Please design one bracket for two uses, 360 a year in all. It holds an M18 x 1 proximity switch with a lock nut.

Use one, four per vehicle: the switch watches a steel rim, 70 mm across, on the end of a bumper rod. The rim's middle is 149 mm behind the wall on which the bracket stands. The rod's sleeve, 80 mm across on the same axis, fills most of that distance. The switch reaches 16 mm from the far side of the bracket and should end 3 mm from the rim.

Use two, two per vehicle: the switch looks up at a container from the side of a deck support. Its distance from that support is free. Here a fitter may step on the bracket, so allow 800 N at the switch.

Both bases belong to a welded steel frame that is painted afterwards, and their positions vary by a few millimetres after welding.

An angle does both jobs: a leg that carries the switch and a 104 mm foot that is welded on. It is laser-cut from 8 mm S355, 60 mm wide, and bent once with an inner radius of 18.

The rim fixes the switch's place, 149 mm from the foot's face, and the deck switch simply takes the same distance. The leg ends at 185 mm, which leaves steel all round the thread.

Beside the bumper rod the leg's near face lies 46 mm from the rod's axis. It passes the sleeve with 6 mm to spare, and the foot turns away from it.

Under a boot, 800 N acts 141 mm from the foot: 113 Nm on 60 x 8 mm is 176 MPa, half the yield strength. The 8 mm also gives the fine M18 thread eight turns. The blank is cut without this hole: it is drilled 17 mm and tapped only once the frame is welded, so it lands where the rim really is.

The model, in build123d:

```python
"""Switch tab. Its foot lies at x = 0, on the back of the bumper wall or on the side of an outrigger."""

from build123d import *

Y = Vector(0, 1, 0)
Z = Vector(0, 0, 1)
GUIDE_BEND = 18
BUSH_FLANGE = 6
WALL_X = 6990
WALL_T = 12
WALL_FACE = WALL_X + WALL_T
SLEEVE_L = 140
SLEEVE_FLANGE_T = 15
BUSHED_L = SLEEVE_L + 2 * BUSH_FLANGE
SPRING_X = WALL_FACE + SLEEVE_FLANGE_T + BUSH_FLANGE
WASHER_T = 10
ROD_END_X = SPRING_X - BUSHED_L
COLLAR_L = 35  # its neck is the rod's outer stop, and holds the rim that the switch reads clear of bush and sleeve
SWITCH_D = 18
SWITCH_TAB = (185, 60, 8)
SWITCH_FOOT = 100
SWITCH_X = ROD_END_X - COLLAR_L + WASHER_T / 2 - WALL_X  # from the foot of its tab


def peg(d, start, length, way=Z, mode=Mode.ADD):
    add(Solid.make_cylinder(d / 2, length, Plane(start, z_dir=way)), mode=mode)


def folded(corners, thick, radius, plane):
    """Section of a bent sheet; corners are those of its middle line, radius is the inner one."""
    with BuildSketch(plane) as section:
        with BuildLine():
            FilletPolyline(*corners, radius=radius + thick / 2)
        trace(line_width=thick)
    return section.sketch.clean()


length, height, thick = SWITCH_TAB
with BuildPart() as p:
    extrude(folded([(-length, 0), (-thick / 2, 0), (-thick / 2, -SWITCH_FOOT)], thick, GUIDE_BEND, Plane.XY), height / 2, both=True)
    peg(SWITCH_D, (SWITCH_X, -thick, 0), 2 * thick, Y, Mode.SUBTRACT)

result = p.part
```
